Behind the fan of a small toy sits a motor with bare solder tags, and children must not reach them. Design the guard. Datum: motor axis at the motor's rear face, z rearward, y up.

- Three posts about 4.5 mm across end at z = 0, on a radius of 14.7, at 90°, 210° and 330°. Each has a 1.76 mm hole, 10 deep.
- The motor is 24.4 across. Its rear bush is 6 across and stands 1.25 proud. Two tags at x = ±8, each 2.4 tall, stand 2.5 proud.
- One 1.4 mm lead leaves each tag sideways. A child may tug it, and the solder must not take the pull.
- 1.2 V, no heat to speak of.
- Nothing stands behind it.
- 30,000 a year, with assembly time kept short.

The tags stand 2.5 mm proud, and a knot in a lead is about 4 across, so a shallow cup covers both: 22 across and 5.6 high, with 1.3 walls. That leaves 4.3 inside, 1.8 over the tags and 0.3 over a knot. Three arms, 5.8 wide and 1.5 thick, reach out to the posts.

Two screws are enough here, and a third would cost assembly time. The top arm therefore has a plain pin of 1.56 mm, 2.8 long, which drops into its post's hole and locates the cover. The two lower arms have 2.4 mm holes for 2.2 mm tapping screws.

The leads leave through a notch at each side, 2 wide and 2.7 high. A 1.4 mm lead passes, but a knot tied inside does not, so a tug stops at the cover and not at the solder. The notches stand at 30° and 150°, midway between the arms. Level with the tags they would fail: a tag is less than 1.7 from the wall there, and a tug would pull the knot against it. At 30° and 150° the knot bears on the wall about 0.9 clear of the tag. Each lead is left slack between its tag and its knot. The cover is moulded in ABS, and all its features face along the motor's axis, so the mould needs no slides.

The part in FreeCAD (millimetres):

```python
"""Motor cover. Not in sight from the front: it guards the solder tags and leads the wires out."""

import math

import FreeCAD as App
import Part
from FreeCAD import Vector

DRAFT = 1
FINE_DRAFT = 0.6  # ribs, cores and grooves
PLAY = 0.2
GRIP = 2.8  # pegs and sockets are straight so far
LEAD = 0.4  # lead-in of pegs and sockets
WALL = 1.5
THIN_WALL = 1.3
SPOKE_ANGLE = 90
POST_R = 14.7
PILOT_D = 1.76
MOTOR_TAG_L = 2.5
COVER_D, COVER_H, COVER_ARM_W, LEAD_NOTCH_W = 22, 5.6, 5.8, 2  # high enough for a knot in a lead
LEAD_NOTCH_ANGLES = (30, 150)  # midway between the arms, where a knot is clear of the tags
TAPPING_D = 2.2

ORIGIN = Vector(0, 0, 0)
UP = Vector(0, 0, 1)


def tan(degrees):
    return math.tan(math.radians(degrees))


def polar(radius, degrees):
    return Vector(radius * math.cos(math.radians(degrees)), radius * math.sin(math.radians(degrees)), 0)


def disc(diameter, height, lean=DRAFT, angle=360):
    """A disc on z = 0, its side leaning in."""
    r = diameter / 2
    return Part.makeCone(r, r - height * tan(lean), height, ORIGIN, UP, angle)


def bar(start, end, width, height, lean=DRAFT):
    """A bar on z = 0 from x = start to x = end, its long sides leaning in."""
    foot = width / 2
    top = foot - height * tan(lean)
    profile = Part.makePolygon([
        Vector(start, -foot, 0),
        Vector(start, foot, 0),
        Vector(start, top, height),
        Vector(start, -top, height),
        Vector(start, -foot, 0),
    ])
    return Part.Face(profile).extrude(Vector(end - start, 0, 0))


def peg(diameter, length):
    """A plain peg, down from z = 0: straight where it grips, with a lead-in at its tip."""
    r = diameter / 2
    grip = Part.makeCylinder(r, length - LEAD, ORIGIN, -UP)
    tip = Part.makeCone(r, r - 0.7 * LEAD, LEAD, Vector(0, 0, LEAD - length), -UP)
    return grip.fuse(tip)


SPOKES = [SPOKE_ANGLE + 120 * k for k in range(3)]
POSTS = [polar(POST_R, angle) for angle in SPOKES]

cover = disc(COVER_D, COVER_H)
rim = [e for e in cover.Edges if e.CenterOfMass.z > COVER_H - 0.01]
cover = cover.makeFillet(1.5, rim)

arm_end = disc(COVER_ARM_W, WALL, angle=180).rotated(ORIGIN, UP, -90).translated(Vector(POST_R, 0, 0))
arm = bar(0, POST_R, COVER_ARM_W, WALL).fuse(arm_end).removeSplitter()
cover = cover.multiFuse([arm.rotated(ORIGIN, UP, angle) for angle in SPOKES]).removeSplitter()

cover = cover.cut(disc(COVER_D - 2 * THIN_WALL, COVER_H - THIN_WALL))

notch = bar(COVER_D / 2 - 2 * THIN_WALL, COVER_D / 2 + 2 * THIN_WALL, LEAD_NOTCH_W, MOTOR_TAG_L + 0.2, 3)
for angle in LEAD_NOTCH_ANGLES:
    cover = cover.cut(notch.rotated(ORIGIN, UP, angle))

cover = cover.fuse(peg(PILOT_D - PLAY, GRIP).translated(POSTS[0]))

core_hole = disc(TAPPING_D + PLAY, WALL, FINE_DRAFT)
for post in POSTS[1:]:
    cover = cover.cut(core_hole.translated(post))

result = cover.removeSplitter()
Part.show(result)
```
